The control electronics of a tank crawler sit in a dry cylinder at up to 30 m depth; this part is its body, 12 a year. Two clamps of 100 mm bore grip it at 29 to 85 and 187 to 243 mm from the front end. Each end takes a closure plug 34 mm long: 93.5 mm across for its first 7.7 mm, then 91.9 mm, with three O-rings from 11 to 29 mm that stand 93.2 mm across when free. Centred 5 mm in, each plug has half a groove for a 2.5 mm nylon locking cord, and an M4 thread that fixes its angle. An electronics tray reaches 153 mm in from the front, and coiled leads need 60 mm between it and the rear plug.

The length adds up from the contents: 153 mm of tray, 34 mm of plug and 66 mm for the coiled leads make 253 mm. Round 6061-T6 tube, turned and anodised, suits both the pressure and the clamps.

The outside is 100 mm and the wall 4 mm, for a 92 mm bore. Pressure does not set that wall: a long tube of this section buckles near 69,000/3.64 × (4/48)³ = 11 MPa, against 0.3. The cord groove sets it, since only 1.9 mm is left beneath.

Each mouth is bored out to 93.6 mm for 8 mm, with a tapered lead-in behind. The free O-rings are 93.2 mm, so they pass groove, slot and screw hole without being cut, and are squeezed only in the plain bore.

A 3 mm slot lets the cord slide in along the tangent. A 4.5 mm hole takes the M4 screw. Both ends are alike.

The part in FreeCAD (millimetres):

```python
"""Upper tube."""

import FreeCAD as App
import Part
from FreeCAD import Vector

CLEAR = {3: 3.4, 4: 4.5, 5: 5.5, 6: 6.6, 8: 9, 10: 11}  # ISO 273 clearance holes
X = Vector(1, 0, 0)
TUBE_WALL = 4
UPPER_D = 100
UPPER_X = (-66, 187)
CORD_AT = 5
CORD_SLOT, CORD_GROOVE = 3, (2.65, 1.3)  # the locking cord's way in, and each half of its groove
RELIEF, RELIEF_L, LEAD_IN = 0.8, 8, 2.2  # the mouth is wider than the O-rings, so they pass groove, slot and hole untouched


def section(points):
    """Half the section of a round piece, from (radius, z) points."""
    corners = [Vector(a, 0, z) for a, z in points]
    return Part.Face(Part.makePolygon(corners + corners[:1]))


def lock_radius(d):
    """The relieved mouth of a tube d, where the locking cord lies."""
    return d / 2 - TUBE_WALL + RELIEF


def cord_slot(r, y, z):
    """The cord's slot at height z, from its round end out past the tube's wall."""
    h = CORD_SLOT / 2
    low, high = Vector(0, y, z - h), Vector(0, y, z + h)
    end = Part.Arc(low, Vector(-h, y, z), high).toShape()
    sides = Part.makePolygon([high, Vector(r, y, z + h), Vector(r, y, z - h), low])
    return Part.Face(Part.Wire([end] + sides.Edges)).extrude(Vector(0, -2 * TUBE_WALL, 0))


def housing_tube(d, ends):
    r, lock, length = d / 2, lock_radius(d), ends[1] - ends[0]
    (width, depth), grooves = CORD_GROOVE, (CORD_AT, length - CORD_AT)
    cord = [(lock + a * depth, CORD_AT + b * width / 2) for a, b in ((0, -1), (1, -1), (1, 1), (0, 1))]
    mouth = [(r, 0.4), (r - 0.4, 0), (lock + 0.3, 0), (lock, 0.8), *cord, (lock, RELIEF_L), (r - TUBE_WALL, RELIEF_L + LEAD_IN)]
    profile = section(mouth + [(a, length - z) for a, z in mouth[::-1]])
    tube = profile.revolve(Vector(0, 0, 0), Vector(0, 0, 1), 360)
    for z in grooves:
        # the locking cord slides in along the tangent
        tube = tube.cut(cord_slot(r, depth - lock, z))
        # the screw that clocks the closure
        tube = tube.cut(Part.makeCylinder(CLEAR[4] / 2, 3 * TUBE_WALL, Vector(r - 2 * TUBE_WALL, 0, z), X))
    return tube


result = housing_tube(UPPER_D, UPPER_X)
Part.show(result)
```
